Grills of this type have a work surface on each side that folds down for storage. The same top serves left and right. It is screwed to two arms, one at the front and one at the rear.

1. The arms' flat tops take M5 screws from below. The two rows are 420 mm apart, and each row has two screws 130 mm apart.
2. From the screws nearer the grill, the top may reach 105 mm towards the grill and 280 mm away from it.
3. It carries 45 N anywhere, including the middle of its outer edge.
4. The owner hangs tools on pegs along the outer edge and chooses their places. Each peg is held by a 3.5 mm tapping screw from inside.
5. Plates, wet tools, rain and sun; it should wipe clean.
6. 200,000 a year.

A shallow tray turned upside down gives a smooth top and stiff edges from thin sheet. It is 0.8 mm DC01, stamped, folded and powder-coated, 312 × 434 mm.

All four edges turn down by 28 mm. With 45 N in the middle of the outer edge, that skirt alone sees 45 × 420/4 = 4,725 Nmm, or 45 MPa, before the top helps.

At the front and rear the skirts turn in again by 16 mm. These strips lie on the arms and hold four M5 weld nuts, so no screw shows on top.

The outer skirt has eleven 5 mm holes at 38 mm pitch, 15 mm below the top, and a peg can go in any of them. Hole pattern and outline are symmetrical from front to rear, so turning the piece round makes it fit the other side.

The part in CadQuery (millimetres):

```python
"""Shelf.

X runs away from the grill, and Y along the outer edge from its middle.
The screws nearer the grill are at X = 95, and the arms' tops at Z = 74.
"""

import cadquery as cq

SHEET = 0.8
NUT_HOLE = {5: 7, 6: 8, 10: 12.5}
SHELF_IN, SHELF_OUT, SHELF_Y, SHELF_LOW, SHELF_TOP = 4.5, 316.5, 217, 74, 102
ARM_SCREWS = (95, 225)
ARM_SCREW_Y = 210
PEG_PITCH = 38
PEG_HOLES = 11
PEG_Z = 87

length = SHELF_OUT - SHELF_IN
width = 2 * SHELF_Y
height = SHELF_TOP - SHELF_LOW
base = cq.Workplane("XY", origin=((SHELF_IN + SHELF_OUT) / 2, 0, SHELF_LOW))
upright = (True, True, False)

# Top with the front and rear skirts and their lips
side_length = length - 4 * SHEET
side_inside = (
    base.workplane(offset=SHEET)
    .box(side_length, width - 2 * SHEET, height - 2 * SHEET, centered=upright)
    .edges("|X")
    .fillet(SHEET)
)
sides = (
    base.box(side_length, width, height, centered=upright)
    .edges("|X")
    .fillet(2 * SHEET)
    .cut(side_inside)
    .cut(base.box(side_length, width - 2 * 16, 2 * SHEET))
)

# Top with the outer skirt and the one next to the grill
front_width = width - 4 * SHEET
front_inside = (
    base.box(length - 2 * SHEET, front_width, height - SHEET, centered=upright)
    .edges("|Y and >Z")
    .fillet(SHEET)
)
fronts = (
    base.box(length, front_width, height, centered=upright)
    .edges("|Y and >Z")
    .fillet(2 * SHEET)
    .cut(front_inside)
)

peg_holes = (
    cq.Workplane("YZ", origin=(SHELF_OUT, 0, PEG_Z))
    .rarray(PEG_PITCH, 1, PEG_HOLES, 1)
    .circle(5 / 2)
    .extrude(-4)
)
arm_holes = (
    cq.Workplane("XY", origin=(0, 0, SHELF_LOW))
    .pushPoints([(x, s * ARM_SCREW_Y) for x in ARM_SCREWS for s in (-1, 1)])
    .circle(NUT_HOLE[5] / 2)
    .extrude(4)
)

result = sides.union(fronts).cut(peg_holes).cut(arm_holes)
```
